Each of two levers in a gripper swings 22.6 degrees on a fixed, hardened 3.5 mm pivot, up to 120 times a minute, with grease only. We need the bearing between them, 3,000 a year.

The pivot crosses a slot 10 mm wide between hard plates. The lever is 2 mm thick with a 5.5 mm bore, and its inner face must stay 2.8 mm from the middle of the slot; nothing else holds it there. The pins at its two ends load it with up to 76 and 94 N at right angles. A finger's slider passes 4.2 mm above the pivot's axis, and the piston rod's head, 7 mm in radius, works 12.5 mm to one side.

The lever hangs near one end of the pivot, so a bush only as long as its 2 mm would let it cock. I let the bush span the slot: 9.9 mm long, 0.05 mm clear of each plate. That also fixes the lever's place across the slot.

The two loads add up to 121 N, 3.8 mm off the middle. Over some 9.3 mm of bearing the mean pressure would be 3.7 MPa. But the load stands only 0.85 mm inside the bearing's end, and the bore's play keeps the far end from helping, so the last 2.55 mm carry it, with a peak of about 27 MPa. Greased phosphor bronze on hard steel still bears that, as it slides at only 7 mm a second with the piston at 50.

The lever presses onto a 5.53 mm seat up to a shoulder. The collar behind it is 7.9 mm across and passes 0.25 mm below the slider. Seat, shoulder and the reamed 3.53 mm bore are made in one chucking, so the lever runs true. The seat tapers at its nose for pressing.

The model, in build123d:

```python
"""Lever bush. Z runs along the pivot from the collar's free end; the middle of the slot lies at BUSH_L / 2."""

from build123d import *

LEAD = 0.3  # lead-in of the bore, and length of the seat's tapered nose
EDGE = 0.2  # broken edge of the turned pieces
LEVER_IN = 2.8
HUB_BORE = 5.5
BUSH_L, BUSH_BORE, BUSH_COLLAR, BUSH_PRESS, BUSH_NOSE = 9.9, 3.53, 7.9, 0.03, 5.2
COLLAR_L = BUSH_L / 2 + LEVER_IN


def half_section(points):
    """A face in the XZ plane through (radius, z) points, to be revolved about Z."""
    with BuildSketch(Plane.XZ) as half:
        Polygon(*points, align=None)
    return half.sketch


# Pressed into the lever up to its collar; it spans the slot and turns on the pivot
bore, collar, seat = BUSH_BORE / 2, BUSH_COLLAR / 2, (HUB_BORE + BUSH_PRESS) / 2
with BuildPart() as bush:
    revolve(half_section([(bore, 0), (collar - EDGE, 0), (collar, EDGE), (collar, COLLAR_L), (seat, COLLAR_L), (seat, BUSH_L - LEAD),
                          (BUSH_NOSE / 2, BUSH_L), (bore, BUSH_L)]), Axis.Z)
    chamfer([e for e in bush.edges().filter_by(GeomType.CIRCLE) if abs(e.radius - bore) < 0.01], LEAD)

result = bush.part
```
